In a robot's arm drive, a rod end sits in a fork and turns on a pin. Your part fills the fork's second cheek and holds the rod's bearing tight on the pin.

Measure along the pin from the fork's middle. The bearing's inner ring, bore 30 mm, lies from −12.5 to +12.5 and rests on the pin's shoulder at −12.5. The pin's 30 mm neck runs on to +38 and has an M12 thread, 24 mm deep, in its end. The pin's head, outside the first cheek, has an M16 thread for a puller. The second cheek is ductile iron and has a 40 H7 bore from +27 to +62, and nothing may stand out beyond it. A plastic washer with a 40.3 mm bore sits between cheek and rod.

The rod pulls with up to 44 kN, shared by the two cheeks, and reverses every cycle. It must come out again for service. There are two in each robot, so 800 a year.

A sleeve does both jobs: its outside carries the load into the cheek, and its end presses on the bearing's ring. It runs from 12.5 to 62 mm, flush with the cheek. The pin's neck ends 11 mm inside the cheek, so only that length is counted: half the rod's force gives 22,000 / (40 × 11) = 50 MPa on the cheek's bore and 22,000 / (30 × 11) = 67 MPa on the neck. The iron and the steel both bear that.

The outside is 39.96 mm and the inner bore 30.04, so it slides in by hand. An M12 × 30 screw clamps it through an 8 mm floor, and its head sinks into a 20 mm counterbore. The floor starts at 40 mm, 2 mm beyond the pin's end. Without that gap the screw would pull the floor against the pin and leave the bearing loose.

Flush in the cheek, the sleeve has nothing to grip. For service, with the arm and the rod propped, the screw comes out, a puller draws the pin by its head, and a 25 mm bar through the bearing pushes the sleeve out.

It is turned from quenched and tempered 42CrMo4, because the load reverses. Bore and outside are cut in one chucking, so they share one axis.

The model, in CadQuery:

```python
"""Clevis sleeve."""

import cadquery as cq

CLEAR = {3: 3.2, 4: 4.5, 5: 5.5, 6: 6.6, 8: 9, 10: 11, 12: 13.5, 16: 17.5, 24: 26}
LEAD_IN = 0.8
SLIP = 0.04
EYE_D = 30
EYE_W = 25
CLEVIS_Y, CLEVIS_PIN_D, CLEVIS_PIN_END, SLEEVE_FLOOR = (27, 62), 40, 38, 48
SLEEVE_BORES = [(20, CLEVIS_Y[1], SLEEVE_FLOOR), (CLEAR[12], SLEEVE_FLOOR, CLEVIS_PIN_END + 2), (EYE_D + SLIP, CLEVIS_PIN_END + 2, EYE_W / 2)]

result = (
    cq.Workplane("XY", origin=(0, 0, EYE_W / 2))
    .circle((CLEVIS_PIN_D - SLIP) / 2)
    .extrude(CLEVIS_Y[1] - EYE_W / 2)
    .edges("%CIRCLE")
    .chamfer(LEAD_IN)
)

for d, top, bottom in SLEEVE_BORES:
    bore = cq.Workplane("XY", origin=(0, 0, bottom)).circle(d / 2).extrude(top - bottom)
    result = result.cut(bore)
```
